A gripper's cylinder rod has to be joined to the crosshead in whose bore it ends, and this part does it. Datum: the rod's axis and the underside of the crosshead's hub, z up.

The rod comes from above, 6 mm in diameter, with flats 5 mm apart over its last 2.5 mm and an M3 thread 6 mm deep in its end. That end must sit at z = 1.2, which sets how far the fingers open. The hub is 5 mm thick with a 10.2 mm bore and four M3 threads on a 16 mm circle, at 45 degrees to its lugs. The two lugs hang 3 mm below the hub, opposite each other, from 10.7 mm off the axis outward.

The rod pulls up with 121 N and pushes down with 141 N at most. Either load may come through one lug alone, 18 mm off the axis. The rod must not turn while its screw is tightened. 1,000 a year, in damp air.

Most of this part is round, so it is turned from 6061 bar. The pocket and screw holes are then milled in one clamping, and it is anodised.

The disc is 21 mm across and 3 mm thick, so it fits between the lugs and ends level with them. When the rod pulls, the disc bears straight up on the hub. When it pushes, four M3 screws share 141 N, about 35 N each. With one lug loaded, 141 × 18 / (4 × 5.7) = 111 N comes on top at the nearer two.

A 10.15 mm pilot, 3 mm high, centres the cap in the hub's bore. In it is a pocket of 6.05 × 5.05 mm, 1.8 mm deep, which takes the rod by its round sides and its flats. So the rod is centred and can't turn while its screw is tightened. The pocket's floor lies 1.2 mm above the disc, as asked. That leaves 4.2 mm under the rod, and an M3 × 8 screw reaches 3.8 mm into its thread.

The part in build123d (millimetres):

```python
"""Yoke cap. A disc under the yoke, with a pilot in the yoke's bore; a pocket in the pilot centres the rod and holds it while its screw is tightened.
Its origin is the middle of the disc's underside, so the hub's underside is at z = 3 here."""

from build123d import *

LEAD_IN = 0.3
M3_CLEAR = 3.2
SLIP = 0.05  # of the pilot in its bore, and of the rod in its pocket
ROD_D = 6
ROD_FLATS = 5
YOKE_BORE = 10.2
CAP_PCD, CAP_SCREWS = 16, 4
CAP_D = 21
CAP_T = 3
PILOT_H, ROD_POCKET_R = 3, 1.5
ROD_SEAT = 1.2  # the rod's end above the cap's disc: so the piston lands on its own bumper when the fingers are open
CAP_HOLES = [(place.position.X, place.position.Y) for place in PolarLocations(CAP_PCD / 2, CAP_SCREWS, 45)]


def rod_pocket():
    """It takes the rod's end by its round sides and its flats."""
    with BuildSketch() as pocket:
        RectangleRounded(ROD_D + SLIP, ROD_FLATS + SLIP, ROD_POCKET_R)
    return pocket.sketch


pocket = rod_pocket()
with BuildPart() as cap:
    with BuildSketch():
        Circle(CAP_D / 2)
    extrude(amount=CAP_T)
    with BuildSketch(Plane.XY.offset(CAP_T)):
        Circle((YOKE_BORE - SLIP) / 2)
    extrude(amount=PILOT_H)
    with BuildSketch(Plane.XY.offset(CAP_T + ROD_SEAT)):
        add(pocket)
    extrude(amount=PILOT_H, mode=Mode.SUBTRACT)
    chamfer(cap.edges().group_by(Axis.Z)[-1], LEAD_IN)
    Hole(M3_CLEAR / 2)
    with Locations(*CAP_HOLES):
        Hole(M3_CLEAR / 2)

result = cap.part
```
